A brazed steel heat exchanger runs at about 3 °C and would drip in a humid room. Insulating shells cover it; this one closes the last corner.

Datum: middle of the block's front face; x right, y up.

- Block: 90 x 200, 101 thick, corners of radius 10.
- Two stubs stand on the front at x 24, y ±70: a collar 20 across and 3 high, then 10 across, 70 long in all. Pipes are already brazed to them.
- One neighbouring shell covers the front half up to x 24; another covers the rear half, up to 50.5 behind the front face. This part covers what is left.
- Foam tubes on the stubs begin 15 in front of the block.
- Seams are glued against vapour.
- 1,500 a year.

With pipes on the stubs, a shell with whole holes could not be threaded on. So this piece ends in a plane through both stub axes and has two half holes of radius 10. It slides in from the side, and the neighbouring shell brings the other halves.

The front wall is 15, so it finishes where the foam tubes on the stubs begin; the side walls are about 14. The piece is about 230 long and 36 wide, and reaches 65 deep, to the seam with the rear shell. It is moulded rather than cut, because a closed skin keeps vapour out. The walls have 1° of draft inside and out, and the cavity opens toward the seam, so it pushes on easily.

The 20 holes fit the collars and leave a 5 mm ring of air round the thinner stubs, shut in by the foam tubes. Whether the outside stays dry in humid summer air has to be tested.

The model, in OpenSCAD:

```openscad
// Corner insulation. The origin is the middle of the block's front face, but the piece is drawn turned over: x runs left, y up and z back into the block.

$fn = 96;

CORE_W = 90;
CORE_H = 200;
CORE_PORT_X = 24;
CORE_PORT_Y = 70;
END_T = 4.76;
SPACER_T = 0.91;
LEAF_PLATE_T = 0.76;
CHANNELS = 16;
CHAMBER_T = 30;
LAGGING_T = 15;
PACK_T = CHANNELS * SPACER_T + (CHANNELS - 1) * LEAF_PLATE_T;
STACK_T = 4 * END_T + 2 * PACK_T + CHAMBER_T;  // end, precooler, divider, separator, divider, evaporator, end

TAPER = 1;
OUTER_R = 20;
INNER_R = 10;
EDGE_R = 4;
PORT_D = 20;

depth = STACK_T / 2;
eps = 0.01;

function slant(height) = height * tan(TAPER);

// Hull of a round body set at the four corners of a width by length rectangle.
module corners(width, length) {
    hull()
        for (x = [-1, 1], y = [-1, 1])
            translate([x * width / 2, y * length / 2, 0])
                children();
}

// Tapered corner of the jacket, with its bottom edge rounded.
module outer_corner() {
    z = EDGE_R - LAGGING_T;
    r = OUTER_R - slant(depth - z) - EDGE_R / cos(TAPER);
    steps = 24;
    rotate_extrude()
        polygon([
            [0, -LAGGING_T],
            for (i = [0 : steps])
                let (a = -90 + i * (90 - TAPER) / steps)
                    [r + EDGE_R * cos(a), z + EDGE_R * sin(a)],
            [OUTER_R, depth],
            [0, depth]
        ]);
}

// Half of the foam jacket; z = 0 is its floor.
module lagging() {
    difference() {
        corners(CORE_W + 2 * (LAGGING_T - OUTER_R), CORE_H + 2 * (LAGGING_T - OUTER_R))
            outer_corner();

        // core
        corners(CORE_W + 2 * (slant(depth) - INNER_R), CORE_H + 2 * (slant(depth) - INNER_R))
            cylinder(h = depth + eps, r1 = INNER_R - slant(depth), r2 = INNER_R + slant(eps));

        // ports
        for (y = [-1, 1])
            translate([-CORE_PORT_X, y * CORE_PORT_Y, -LAGGING_T - eps])
                cylinder(h = LAGGING_T + 2 * eps, d = PORT_D);
    }
}

intersection() {
    lagging();
    translate([-CORE_W, -CORE_H, -LAGGING_T - 1])
        cube([CORE_W - CORE_PORT_X, 2 * CORE_H, LAGGING_T + depth + 2]);
}
```
